The fixed base of a prosthetic finger holds the knuckle axle. Datum: knuckle axis, x forward, z up. A 12 mm drive tube, its axis 7.5 mm above the knuckle, reaches back to x = -7.5. Its hinge lug has a 3.5 mm radius and is 14.7 mm wide over the bushes. The tube must turn down 100° and meet a stop at both ends. A gear 3.8 mm wide stays fixed on the 3.5 mm axle, in a 4 mm slot of the lug; its ground flats face back and down, 2.73 mm from the axis. Two links pivot on pins with 2.5 mm spigots at (5, 4), inside each flank. Below lies a spring leaf, top at z = -7 and front end at x = -3.3, with 2.7 mm holes at x = -7.3, y = ±4. A knock brings 3.8 N m to the gear and 2.7 N m to the leaf. Fingers stand 22 mm apart; 600 a year.

The carrier has to be a fork, a gear seat and a foot in one, with the axle's bore as reference for all three. I mill it from 7075 so that bore and seat can be cut to hundredths; a joint between separate pieces would add play at the gear.

The fork is 14.8 mm inside and 17.4 mm outside. The 1.3 mm cheeks leave room between neighbouring fingers and still hold axle and link pins. An L-shaped rib, 3.6 mm wide, stands inside the lug's slot. Its faces lie 2.75 mm from the axis, leaving a 0.02 mm film of retaining compound behind the gear's flats.

The rear wall ends at z = 1.4, just under the tube, and stops it when open. The floor's front edge stops it just past 100°.

Two M2.5 threads take the foot screws. The 2.7 N m pries over about 3.7 mm, so each screw pulls roughly 370 N, which 4 mm of thread in this alloy holds. A 0.6 mm step against the leaf's end squares the finger.

The model, in build123d:

```python
"""Finger carrier."""

import math
from functools import cache
from build123d import *

LEAD_IN = 0.3
GEAR_FLAT = 2.75
AXLE_D = 3.5
FORK_GAP, CARRIER_WIDTH, LUG_ROOM, LUG_ROOM_R, FORK_R = 14.8, 17.4, 4.1, 1.3, 2.1
SEAT_WIDTH, SEAT_REAR, SEAT_BOTTOM, SEAT_NOSE_R = 3.6, -4.5, -5, 1.5  # the gear's seat is a rib inside the housing's slot
FINGER_STOP = 0.1
SPIGOT_D = 2.5
WIRE_ON_CARRIER = (5, 4)
FOOT, FOOT_REAR, FOOT_FRONT, FOOT_REAR_WIDTH, SHOULDER, PIN_LOBE_R = 7, -11, -3.3, 13.6, 1.4, 2.2
TOE, TOE_STEP = (1.5, -5.6, 2), 0.6  # the step squares the carrier on its leaf
FOOT_SCREW = (-7.3, 4)
FOOT_SCREW_D = 2.5


def polar(r, degrees):
    return r * math.cos(math.radians(degrees)), r * math.sin(math.radians(degrees))


def rounded(corners):
    """A face inside corners (x, y) or (x, y, radius)."""
    points, runs = [Vector(c[0], c[1]) for c in corners], []
    for k, (corner, p) in enumerate(zip(corners, points)):
        r = corner[2] if len(corner) > 2 else 0
        a, b = (points[k - 1] - p).normalized(), (points[(k + 1) % len(points)] - p).normalized()
        half = math.acos(max(-1, min(1, a.dot(b)))) / 2
        runs.append([p + a * (r / math.tan(half)), p + (a + b).normalized() * (r / math.sin(half) - r), p + b * (r / math.tan(half))] if r else [p])
    return closed(runs)


def belt(circles):
    """The face inside a belt laid anticlockwise round circles (x, y, radius)."""
    normals = []
    for a, b in zip(circles, circles[1:] + circles[:1]):
        normals.append(math.degrees(math.atan2(b[1] - a[1], b[0] - a[0]) - math.acos((a[2] - b[2]) / math.dist(a[:2], b[:2]))))
    runs = []
    for k, (x, y, r) in enumerate(circles):
        sweep = (normals[k] - normals[k - 1]) % 360
        runs.append([Vector(x, y) + Vector(*polar(r, normals[k - 1] + sweep * f)) for f in ((0, 0.5, 1) if r else (0,))])
    return closed(runs)


def closed(runs):
    edges = []
    for run, following in zip(runs, runs[1:] + runs[:1]):
        if len(run) == 3:
            edges.append(Edge.make_three_point_arc(*run))
        if (run[-1] - following[0]).length > 1e-6:
            edges.append(Edge.make_line(run[-1], following[0]))
    face = Face(Wire(edges))
    return face if face.normal_at().Z > 0 else -face


def turned(profile, axis=Axis.Z, mode=Mode.ADD):
    """Revolves a half section of corners (r, along) or (r, along, radius) about the axis."""
    plane = Plane(axis.position, x_dir=(across := Plane(axis.position, z_dir=axis.direction).x_dir), z_dir=across.cross(axis.direction))
    with BuildSketch(mode=Mode.PRIVATE) as section:
        add(rounded(profile))
    return revolve(plane * section.sketch, axis, mode=mode)


def bore(at, way, d, depth, mouth=0.0, point=False):
    """Cuts a hole from a point on the surface; mouth is the diameter of its 90 degree lead-in."""
    lead_in = [(mouth / 2, 0), (d / 2, (mouth - d) / 2)] if mouth else [(d / 2, 0)]
    cone = d / 2 / math.tan(math.radians(59)) if point else 0
    turned([(0, 0), *lead_in, (d / 2, depth), (0, depth + cone)], Axis(at, way), Mode.SUBTRACT)


def prism(face, plane, start, end, mode=Mode.ADD):
    """Extrudes a face, laid on the plane, between two heights above it."""
    return extrude(plane.offset(start) * face, amount=end - start, dir=plane.z_dir, mode=mode)


def oblong(x0, x1, y0, y1, r=0):
    return rounded([(x0, y0, r), (x1, y0, r), (x1, y1, r), (x0, y1, r)])


SIDE = Plane.XZ  # sketches of x and z; heights above it run toward -y


def cross_bore(x, z, d, half, lead_in=LEAD_IN):
    """A hole along y through a width of twice half, with a lead-in at both mouths."""
    r = d / 2
    turned([(0, -half), (r + lead_in, -half), (r, lead_in - half), (r, half - lead_in), (r + lead_in, half), (0, half)], Axis((x, 0, z), (0, 1, 0)),
           Mode.SUBTRACT)


def spigot_holes(x, z, half):
    bore((x, -half, z), (0, 1, 0), SPIGOT_D, 2 * half)


def gear_seat(wall_top, front, rear=-20):
    """Cuts the fork, whose wall and floor stop the housing, and leaves the L-shaped rib that seats the gear segment."""
    for x, z, r in ((front, -20, FORK_R), (-LUG_ROOM, -LUG_ROOM, LUG_ROOM_R), (rear, wall_top, FORK_R)):
        prism(oblong(x, 20, -FORK_GAP / 2, FORK_GAP / 2, r), Plane.XY, z, 20, Mode.SUBTRACT)
    prism(rounded([(SEAT_REAR, SEAT_BOTTOM), (GEAR_FLAT, SEAT_BOTTOM, SEAT_NOSE_R), (GEAR_FLAT, -GEAR_FLAT), (-GEAR_FLAT, -GEAR_FLAT),
                   (-GEAR_FLAT, GEAR_FLAT), (SEAT_REAR, GEAR_FLAT)]), SIDE, -SEAT_WIDTH / 2, SEAT_WIDTH / 2)


@cache
def make_finger_carrier():
    half, sole = CARRIER_WIDTH / 2, -FOOT - TOE_STEP
    with BuildPart() as carrier:
        prism(belt([(FOOT_REAR, sole, 0), TOE, (*WIRE_ON_CARRIER, PIN_LOBE_R), (FOOT_REAR, SHOULDER, 0)]), SIDE, -half, half)
        prism(rounded([(FOOT_REAR, -FOOT_REAR_WIDTH / 2, 2), (-LUG_ROOM - 1.5, -half), (20, -half), (20, half), (-LUG_ROOM - 1.5, half),
                       (FOOT_REAR, FOOT_REAR_WIDTH / 2, 2)]), Plane.XY, -10, 10, Mode.INTERSECT)
        prism(oblong(-20, FOOT_FRONT, sole - 1, -FOOT), SIDE, -half, half, Mode.SUBTRACT)
        gear_seat(SHOULDER, FINGER_STOP)
        cross_bore(0, 0, AXLE_D, half)
        spigot_holes(*WIRE_ON_CARRIER, half)
        for side in (-1, 1):
            bore((FOOT_SCREW[0], side * FOOT_SCREW[1], -FOOT), (0, 0, 1), FOOT_SCREW_D, FOOT + SHOULDER)
    return carrier.part


result = make_finger_carrier()
```
